Two encoder readers in a robot joint have to stay centred on a turning tube. Design the part that holds them and the small bearing that guides the tube.

Datum: the tube's axis, and the tops of the six posts; 0° is a fixed mark on the housing. The bearing is 21 mm outside, with a 23 mm flange that bears from below. Each reader hangs underneath on two 1.94 mm pegs at radii of 18 and 22.5 mm, and two M2.5 screws at a radius of 20.5 mm, 5 mm to either side. One reader is at 150°, the other at 212°.

Six M3 posts, 5.5 mm across flats, carry the part at a radius of 65 mm, at 30°, 90° and so on. They stand on a circuit board 20 mm below. Plugs up to 24 mm high stand on the board at a radius of 46 mm, at -11°, 17° and 52°, and their leads go upward. So do the leads of two plugs 8 mm high at the same radius, at -48° and 70°. The load is the pull of wires and, through posts on top, a push on the joint's cap. 5,000 a year.

One plug is taller than the space under the plate, so a full disc is out. I make a hub of 26 mm radius with six arms, 8 mm wide, one to each post; plugs and leads come up between them.

The load is small and the shape flat, so the plate is blanked from 1.52 mm 5052-H32 sheet. One compound die pierces all holes and cuts the outline in a single stroke, which keeps the readers' peg holes in place relative to the middle. The smallest hole, 2 mm, and the narrowest web, 2.3 mm, are both more than the sheet's thickness, so the punches last.

A pierced edge is too rough to locate a bearing, so the middle hole is reamed to 21.02 mm. The bearing's flange stops it from below and adhesive holds it. The posts' holes are 3.4 mm: that play lets the bearing centre the plate on the tube before the posts are tightened.

The part in FreeCAD (millimetres):

```python
"""Large cover plate."""

import math
import FreeCAD as App
import Part
from FreeCAD import Vector


class Sizes:
    """A list of named sizes."""

    def __init__(self, post_r, posts):
        self.post_r = post_r
        self.posts = posts


CLEARANCE = {2.5: 2.9, 3: 3.4, 4: 4.5, 5: 5.5, 6: 6.6, 8: 8.5, 12: 13.5}
STEADY_OD = 21
COVER_T = 1.52
COVER_R = 26
COVER_HOLE_R = STEADY_OD / 2 + 0.01
COVER_EAR_R = 4
OPTICAL_ANGLE, MAGNETIC_ANGLE, READER_SCREW_R, READER_SCREW_SPAN = 150, 212, 20.5, 10
PEG_D = 2
PEG_RADII = (18, 22.5)
LARGE = Sizes(post_r=65, posts=range(30, 360, 60))


def tan(degrees):
    return math.tan(math.radians(degrees))


def polar(r, degrees):
    return r * math.cos(math.radians(degrees)), r * math.sin(math.radians(degrees))


def circle_of(r, angles):
    return [polar(r, a) for a in angles]


def spoked_outline(hub, tip, wide, angles, root_round, tip_round):
    """Corners (x, y, radius) of a hub with straight arms."""
    corners, half = [], math.degrees(math.asin(wide / 2 / hub))
    for a in angles:
        turn = App.Rotation(Vector(0, 0, 1), a)
        ends = [turn.multVec(Vector(tip, side * wide / 2, 0)) for side in (-1, 1)]
        corners += [(*polar(hub, a - half), root_round), *((p.x, p.y, tip_round) for p in ends), (*polar(hub, a + half), root_round)]
        span = 360 / len(angles) - 2 * half
        corners.append((*polar(hub / math.cos(math.radians(span / 2)), a + half + span / 2), hub - 1.3 * root_round / tan(span / 2)))
    return corners


def rounded_outline(corners):
    points = [Vector(x, y, 0) for x, y, radius in corners]
    arcs = []
    for i, (x, y, radius) in enumerate(corners):
        p = points[i]
        back = (points[i - 1] - p).normalize()
        ahead = (points[(i + 1) % len(points)] - p).normalize()
        half = back.getAngle(ahead) / 2
        length = radius / math.tan(half)
        middle = (back + ahead).normalize() * (radius / math.sin(half) - radius)
        arcs.append((p + back * length, p + middle, p + ahead * length))
    edges = []
    for i, (start, middle, end) in enumerate(arcs):
        edges.append(Part.Arc(start, middle, end).toShape())
        edges.append(Part.LineSegment(end, arcs[(i + 1) % len(arcs)][0]).toShape())
    return Part.Face(Part.Wire(edges))


def make_flat(corners, bores, thick):
    """A flat piece: its rounded outline, less holes (x, y, diameter)."""
    flat = rounded_outline(corners).extrude(Vector(0, 0, thick))
    return flat.cut([Part.makeCylinder(d / 2, thick, Vector(x, y, 0)) for x, y, d in bores])


def reader_screws(angle):
    turn = App.Rotation(Vector(0, 0, 1), angle)
    return [tuple(turn.multVec(Vector(READER_SCREW_R, side * READER_SCREW_SPAN / 2, 0)))[:2] for side in (-1, 1)]


def cover_plate_flat(j):
    return (spoked_outline(COVER_R, j.post_r + COVER_EAR_R, 2 * COVER_EAR_R, list(j.posts), 2, COVER_EAR_R - 0.5),
            [(0, 0, 2 * COVER_HOLE_R), *((*p, CLEARANCE[3]) for p in circle_of(j.post_r, j.posts)),
             *((*p, CLEARANCE[2.5]) for a in (OPTICAL_ANGLE, MAGNETIC_ANGLE) for p in reader_screws(a)),
             *((*polar(r, a), PEG_D) for a in (OPTICAL_ANGLE, MAGNETIC_ANGLE) for r in PEG_RADII)])


j = LARGE

result = make_flat(*cover_plate_flat(j), COVER_T)
Part.show(result)
```
